- Job: pass the push of a left-hand finger to a wire rod that opens an accordion's bass valve.
- Datum: the centre line of the button's hole and the outer face of the case wall.
- The hole is 11.5 mm in diameter through a 6 mm wall, and it guides the button. The rod has a guide of its own further in.
- The rod is 2 mm wire on the centre line. It ends 7 mm behind the datum face and is glued to the button.
- A felt stop lies 18.5 mm behind the datum face, with a slot 4 mm wide for the rod. The button must meet it after 4.5 mm of travel.
- Pressed, the button still stands 2 mm or more outside.
- Force: about 2.2 N in play, with blows up to 20 N, taken by the felt.
- Sweaty fingers, damp air.
- Quantity: 24,000 a year.

The stop sets the hidden end 14 mm behind the wall's face, and I let the crown stand 7 mm out, so the button is 21 mm long. Pressed, 2.5 mm still shows.

It is moulded in acrylic. A solid plug 11 mm thick would sink and cool slowly, so four cores hollow it out to a 1.4 mm skin, a 2 mm crown and a cross of 1.8 mm ribs. The cross carries the rod: a 2.15 mm socket, 7 mm deep, runs down its middle. The socket is wider than a rib, and only about 0.4 mm of plastic closes it at the inner corners, so the ribs do the holding there.

The open end, with skin and ribs, lands on the felt on both sides of its slot. Half a degree of draft makes the body slimmer toward the crown, which leaves 0.6 to 0.8 mm of play in the 11.5 mm hole. The rod steadies the inner end.

The part in CadQuery (millimetres):

```python
"""Bass button. Cored out round a cross of ribs, which holds the rod."""

import math
import cadquery as cq

BUTTON_D = 11
BASS_BUTTON_L = 21
SOCKET = 7
DRAFT = 0.5
ROD_D = 2


def button_body(length):
    """The hidden end lies on z = 0, the crown is slightly domed."""
    dome = 0.8
    rim = (BUTTON_D / 2 - length * math.tan(math.radians(DRAFT)), length - dome)
    crown_r = (rim[0] ** 2 + dome**2) / (2 * dome)
    half_angle = math.atan(dome / rim[0])
    crown_mid = (
        crown_r * math.sin(half_angle),
        length - crown_r * (1 - math.cos(half_angle)),
    )
    return (
        cq.Workplane("XZ")
        .lineTo(BUTTON_D / 2, 0)
        .lineTo(*rim)
        .threePointArc(crown_mid, (0, length))
        .close()
        .revolve(360, (0, 0), (0, 1))
        .faces("%CONE")
        .edges(">Z")
        .fillet(1)
    )


core_profile = (
    cq.Sketch()
    .circle(BUTTON_D / 2 - 1.4)
    .rect(BUTTON_D, 1.8, mode="s")
    .rect(1.8, BUTTON_D, mode="s")
)
cores = (
    cq.Workplane("XY")
    .placeSketch(core_profile)
    .extrude(BASS_BUTTON_L - 2, taper=DRAFT)
    .edges("not <Z")
    .fillet(0.5)
)

result = (
    button_body(BASS_BUTTON_L)
    .cut(cores)
    .faces("<Z")
    .workplane(origin=(0, 0, 0))
    .hole(ROD_D + 0.15, SOCKET)
)
```
